We need the shaft for a drone's direct-drive rotor motor, 480 a year. Depths are measured down from the face on which the propeller sits.

The rotor bell has a 6 mm bore from 1 to 6.5 mm deep, with a 7.6 mm counterbore above it. Two bearings with 6 mm bores follow, their inner rings at 6.5 to 11.5 and 14.5 to 19.5 mm, with a loose spacer between them. A washer, 8 x 1 mm with a 3.2 mm hole, has to clamp this stack from below. Above the face, the propeller's hub is 4 mm thick with a 4 mm centring bore, and a flat plate covers it.

Torque goes from bell to propeller directly. The shaft takes 35 N of lift and an estimated 2.3 N m of bending that comes and goes twice a turn, at up to 5,500 rpm, in rain.

Bell and bearings must share one axis, so their seats are turned in one chucking. Stainless 303 cuts freely and needs no coating on the bearing seats.

The journal is 6 mm. Bending of 2.3 N m on its 21.2 mm³ section gives 108 MPa, which is moderate for this steel. Above the bearings the shaft grows to 6.03 mm for a press fit in the bell. A 7.4 mm head sits in the bell's counterbore, so lift pulls against a shoulder and not only against the press fit. The head stays 0.1 mm below the propeller's face, so the propeller seats on the bell.

The top is a 3.94 mm pilot that ends below the hub's upper face, clear of the cover plate. The lower end stops 0.2 mm short of the bearing's face, so the washer clamps the rings and not the shaft. An M3 thread, 9 mm deep, takes its screw and ends below the middle of the upper bearing, where bending peaks.

CAD program (OpenSCAD, mm):

```openscad
// Motor shaft. Pressed into the bell from above, so that thrust bears on its head. Its screw clamps both inner rings and their spacer.
// z runs up, and the face on which the propeller sits is at z = 31, so a depth in the brief is 31 - z.

$fn = 96;
eps = 0.01;

PROP_Z = 31;
PROP_PILOT = 4;
SHAFT_HEAD = [3.7, 30];
SHAFT_OUT = [[2.7, 11.7], [3, 12], [3, 24.7], [3.015, 25.2], [3.015, SHAFT_HEAD[1]], SHAFT_HEAD, [SHAFT_HEAD[0], PROP_Z - 0.1],
             [PROP_PILOT / 2 - 0.03, PROP_Z - 0.1], [PROP_PILOT / 2 - 0.03, 34.4], [1.6, 34.8]];
SHAFT_TAP = 9;

// The half section of a solid turned piece, to be revolved about z.
module half_section(outside) {
    polygon(concat(outside, [[0, outside[len(outside) - 1][1]], [0, outside[0][1]]]));
}

module shaft() {
    difference() {
        rotate_extrude() half_section(SHAFT_OUT);
        translate([0, 0, SHAFT_OUT[0][1] - eps]) cylinder(d = 3, h = SHAFT_TAP + eps);
    }
}

shaft();
```
